This piece joins a 1-1/2 inch NPT drop pipe to a steel plate overhead and lets the cables out of the pipe. Heights are measured down from the plate's underside, on the pipe's axis.

The plate is 57.15 mm wide with a 44.45 mm opening on the axis, and the socket is welded to it. Bolt heads on the plate come as close as 34.6 mm to the axis. The way up through the opening is blocked, so a cable bundle 20 mm across must leave sideways. The pipe enters from below, 10.7 mm by hand and at most 17.3 mm by wrench. A 1/4-20 set screw, 9.5 mm long, must bear on it to stop it unscrewing.

The pipe's entry may be no lower than 85 mm. The load is 2,224 N straight down. We need 6,000 a year, for indoor use.

Stock S235 tube, 54 mm outside with a 44.45 mm bore, matches the plate's opening and clears the bolt heads by over 7 mm. It is turned, then milled for the side openings.

The length is a stack from the mouth: 20 mm of thread, a window from 21.5 to 63.5 mm, then a 6.35 mm rim for the weld. That makes 69.85 mm, well inside the 85. The window stays clear of the pipe's end at 17.3 mm. It is 26 mm wide for the 20 mm bundle, with 9 mm corners that a cutter leaves easily. Its edges are rounded to a 1 mm radius all round, inside and out, because sharp ones could cut into the cables that bend out over them.

The plate has only 1.6 mm to spare beside the tube, so a 2.5 mm bevel on the top edge takes the weld.

The set screw sits 5.1 mm above the mouth, where even a hand-tight pipe covers it. The wall gives it only about 3 mm of thread there, so it must be tightened gently.

The model, in build123d:

```python
"""Pipe socket. Tube with its threaded mouth on z = 0; the cable window and the set screw face +x."""

from build123d import *

INCH = 25.4
SOCKET_D = 2.125 * INCH
SOCKET_BORE = 1.75 * INCH
SOCKET_LENGTH = 2.75 * INCH
WINDOW_WIDTH = 26
WINDOW_HEIGHT = 42
WINDOW_R = 9
WINDOW_Z = 42.5  # its middle, above the mouth
WINDOW_EDGE_R = 1  # spares the cables that bend out over the edges
EDGE_BREAK = 0.4
WELD_BEVEL = 2.5  # takes the weld, for which the plate's long sides leave only 1.6 of land
NPT_D = 48.05  # major diameter at the mouth
NPT_TAPER = 1 / 16  # on the diameter
NPT_LENGTH = 20  # a pipe enters 10.7 by hand and 17.3 by wrench
NPT_END_D = NPT_D - NPT_TAPER * NPT_LENGTH  # the thread is cut tapered, and drawn plain at this small end
SET_D = INCH / 4
SET_Z = 0.2 * INCH  # above the mouth
UPWARD = (Align.CENTER, Align.CENTER, Align.MIN)

with BuildPart() as socket:
    Cylinder(SOCKET_D / 2, SOCKET_LENGTH, rotation=(0, 0, 180), align=UPWARD)  # its seam faces away from the window
    Hole(SOCKET_BORE / 2)
    Cylinder(NPT_END_D / 2, NPT_LENGTH, align=UPWARD, mode=Mode.SUBTRACT)
    rims = socket.edges().filter_by(GeomType.CIRCLE).group_by(Axis.Z)
    mouth_inside, mouth_outside = rims[0].sort_by(SortBy.RADIUS)
    top_inside, top_outside = rims[-1].sort_by(SortBy.RADIUS)
    chamfer(mouth_inside, (NPT_D - NPT_END_D) / 2 + EDGE_BREAK)
    chamfer(top_outside, WELD_BEVEL)
    chamfer([mouth_outside, top_inside], EDGE_BREAK)
    with BuildSketch(Plane.YZ):
        with Locations((0, WINDOW_Z)):
            RectangleRounded(WINDOW_WIDTH, WINDOW_HEIGHT, WINDOW_R)
        with Locations((0, SET_Z)):
            Circle(SET_D / 2)
    extrude(amount=SOCKET_D, mode=Mode.SUBTRACT)
    reach = WINDOW_HEIGHT / 2 + WINDOW_EDGE_R
    window_edges = socket.edges().filter_by_position(Axis.Z, WINDOW_Z - reach, WINDOW_Z + reach)
    window_edges = window_edges.filter_by_position(Axis.X, 0, SOCKET_D)
    fillet(window_edges.filter_by(Axis.X, reverse=True), WINDOW_EDGE_R)  # all but the lines through the wall

result = socket.part
```
